Link between a crank and the lift post of a walking robot's middle leg; 40 a year. Datum: centre of the crank's ball, x toward the post, y forward.

- Crank end: a ball link whose shank lies along x and ends 20.5 mm from the ball. Its M2.5 hole has its floor at 5 mm.
- Post end: a ball centred at (72.9, 9) mm with a 2.5 mm bore along y, 6 mm long. The link must not slide in it.
- The length must be adjustable, to set the feet level.
- Force: 16 N in walking, 50 N if the motor stalls at mid stroke. A jam at the end of the stroke can reach 180 N; the link may bend then, but must be cheap to replace.

The post's bore lies square to the link, so one bent wire can serve as both rod and pin. I use 2.5 mm stainless rod, threaded M2.5 at both ends and bent once.

The force acts 9 mm off the rod's line and bends it. With a section modulus of 1.53 mm³ that is 16 × 9/1.53 = 94 MPa in walking and 290 MPa at stall, which half-hard wire bears. 180 N would give over 1000 MPa, so in a jam this plain piece of wire yields.

The inner end stops 11 mm from the crank's ball: 9.5 mm of thread in the link, with 6 mm left for adjustment. A nut on each side holds the post's ball. The bend's 3.5 mm radius ends before the inner one, which is 1.25 mm thick and starts 4.75 mm from the rod's line. The bent end runs 11 mm past the post's centre, enough for the outer lock nut.

CAD program (build123d, mm):

```python
"""Cross rod. From the crank ball at the origin to the post; both ends are threaded M2.5."""

from build123d import *

MID_X = 77
ROCKER_Y = -21.5
CRANK_R, CRANK_X = 12.5, 4.1
ROD_D = 2.5
CROSS_IN, CROSS_BEND_R, CROSS_PAST = 11, 3.5, 11  # inner end from the crank ball, bend, end beyond the post
CROSS_RUN, CROSS_STEP = MID_X - CRANK_X, -(ROCKER_Y + CRANK_R)


def bent_wire(d, radius, *corners):
    with BuildPart() as wire:
        with BuildLine() as path:
            FilletPolyline(*corners, radius=radius)
        with BuildSketch(Plane(corners[0], z_dir=Vector(corners[1]) - Vector(corners[0]))):
            Circle(d / 2)
        sweep(path=path.wire())
    return wire.part


result = bent_wire(ROD_D, CROSS_BEND_R, (CROSS_IN, 0, 0), (CROSS_RUN, 0, 0), (CROSS_RUN, CROSS_STEP + CROSS_PAST, 0))
```
